Under the rear of a garden wagon, this piece carries the axle below the bed. The bed offers a strap, 50 mm wide, that dips to a flat seat on each side, from 61 to 129 mm from the middle. The seats' undersides are 152.5 mm above the axle's centre; between them the strap rises by 25 mm. Two M8 bolts go up through it, 83 mm either side of the middle, each in a welded steel sleeve of 14 mm. The axle is a 15.9 mm steel bar that runs right across and is welded in. A flat brace lies against the piece on each side, with its inner face 140.5 mm from the middle, and takes the lengthwise forces; the wheel bearings begin at 151 mm. The piece may reach 60 mm below the axle. On rough ground one wheel can carry 1,000 N. It gets wet and muddy. 30,000 are needed a year.

A welded box of plates would do the job, but a single bent tube needs no seams of its own. I take 25 x 1.5 tube in S235 and bend it over a mandrel to a U, with legs 128 mm from the middle. Their outer sides then meet the braces at 140.5 mm.

The bends have a centre-line radius of 38 mm, so the top stays straight to 90 mm. That just holds the sleeves at 83 mm. Holes of 14.2 mm take the sleeves, which keep the bolts from crushing the tube.

Both legs are drilled 16 mm for the axle in one line, after bending, so that the bend's scatter does not tilt it. The legs run 22 mm past the axle's centre, which leaves 14 mm of tube below the hole. The piece is powder coated after welding.

The model, in CadQuery:

```python
"""Rear support. The origin lies in the middle of the top, on the tube's centre line, 140 mm above the axle's centre."""

import cadquery as cq

BED_Z = 308
ANGLE_T = 2.5
FLOOR_Z = BED_Z + ANGLE_T
HEAVY = 6
STRAP_DIP = 25
BOLT_Y = 83
DIP_Z = FLOOR_Z - STRAP_DIP
SEAT_Z = DIP_Z - HEAVY
TYRE_R = 127
LEG_D, LEG_Y = 25, 128
LEG_T = 1.5
LEG_R = 38
REAR_LEG_Z = 105
SUPPORT_Z = SEAT_Z - LEG_D / 2
SLEEVE_SEAT = 14.2
AXLE_SEAT = 16


def support_path(y, foot_z):
    foot = foot_z - SUPPORT_Z
    return (
        cq.Workplane("YZ")
        .moveTo(-y, foot)
        .lineTo(-y, -LEG_R)
        .tangentArcPoint((-y + LEG_R, 0), relative=False)
        .lineTo(y - LEG_R, 0)
        .tangentArcPoint((y, -LEG_R), relative=False)
        .lineTo(y, foot)
    )


support = (
    cq.Workplane("XY", origin=(0, -LEG_Y, REAR_LEG_Z - SUPPORT_Z))
    .circle(LEG_D / 2)
    .circle(LEG_D / 2 - LEG_T)
    .sweep(support_path(LEG_Y, REAR_LEG_Z))
)

sleeve_holes = (
    cq.Workplane("XY")
    .pushPoints([(0, -BOLT_Y), (0, BOLT_Y)])
    .circle(SLEEVE_SEAT / 2)
    .extrude(LEG_D, both=True)
)

axle_hole = (
    cq.Workplane("XZ", origin=(0, 0, TYRE_R - SUPPORT_Z))
    .circle(AXLE_SEAT / 2)
    .extrude(LEG_Y + LEG_D, both=True)
)

result = support.cut(sleeve_holes).cut(axle_hole)
```
